- Joins a grapple's rotator to the two hook plates that hang it from an excavator.
- Datum: the rotator's vertical axis, at the top of its neck.
- Neck: flat, round, 170 mm across. Ten M12 threads on a 144 mm circle, one of them straight to the rear. Two 12 mm dowels, 48 mm to the left and right, stand 15 mm proud.
- Hook plates: 25 mm thick, inner faces 90 mm to each side of the axis, welded on.
- Loads: 13 kN hanging, jerks included; a tilting moment of 2.6 kN m when the grapple is pushed sideways; 1,850 N m of turning torque either way.
- The head is changed in the field with hand tools, outdoors.
- 150 a year.

The plate bridges 180 mm between the hook plates, so I cut it 180 wide, and 176 long to cover the neck. It is laser-cut S355, 25 mm thick like the hook plates. As a free beam it sees 13 kN × 180 / 4 = 590 N m from hanging, and half the tilting moment, 1,300 N m. On 24 mm of thickness, less two bolt holes, that is about 130 MPa.

Welding pulls the plate out of flat. A seat 172 mm wide is therefore faced 1 mm deep afterwards, just wider than the neck. The ten holes are 13.5 mm, which forgives the jig. Position comes from two dowel holes, reamed after welding to 12.1 mm so that the head drops on by hand. They are 16 mm deep and stay blind, so rain can't enter from above. The upper front and rear edges are rounded by 4 mm.

The part in CadQuery (millimetres):

```python
"""Head plate. z = 0 is its underside before facing, 1 mm below the top of the neck; the neck meets the seat at z = 1."""

from math import radians, tan
import cadquery as cq

CARBIDE_POINT = 140
HEAD_W, HEAD_L, HEAD_T, HEAD_ROUND = 180, 176, 25, 4
HEAD_SEAT_W, HEAD_SEAT_DEPTH = 172, 1  # faced after welding
HEAD_BOLTS = 10
HEAD_PCD = 144
HEAD_BOLT_START = 90
HEAD_BOLT_HOLE = 13.5
HEAD_DOWEL_D = 12
HEAD_DOWEL_X = 48
HEAD_DOWEL_DEPTH = 16
HEAD_DOWEL_PLAY = 0.1
UP = (True, True, False)


def drilled(d, depth, point=CARBIDE_POINT):
    """A blind hole with its drill point, up from z = 0."""
    tip = depth + d / 2 / tan(radians(point / 2))
    return (
        cq.Workplane("XZ")
        .polyline([(0, -1), (d / 2, -1), (d / 2, depth), (0.01 / 2, tip), (0, tip)])
        .close()
        .revolve(360, (0, 0, 0), (0, 1, 0))
    )


seat = cq.Workplane("XY").box(HEAD_SEAT_W, HEAD_L, HEAD_SEAT_DEPTH, centered=UP)
dowel_hole = drilled(HEAD_DOWEL_D + HEAD_DOWEL_PLAY, HEAD_DOWEL_DEPTH)

result = (
    cq.Workplane("XY")
    .box(HEAD_W, HEAD_L, HEAD_T, centered=UP)
    .edges("|X and >Z")
    .fillet(HEAD_ROUND)
    .cut(seat)
    .faces(">Z")
    .workplane(origin=(0, 0, 0))
    .polarArray(HEAD_PCD / 2, HEAD_BOLT_START, 360, HEAD_BOLTS)
    .hole(HEAD_BOLT_HOLE)
    .cut(dowel_hole.translate((HEAD_DOWEL_X, 0, HEAD_SEAT_DEPTH)))
    .cut(dowel_hole.translate((-HEAD_DOWEL_X, 0, HEAD_SEAT_DEPTH)))
)
```
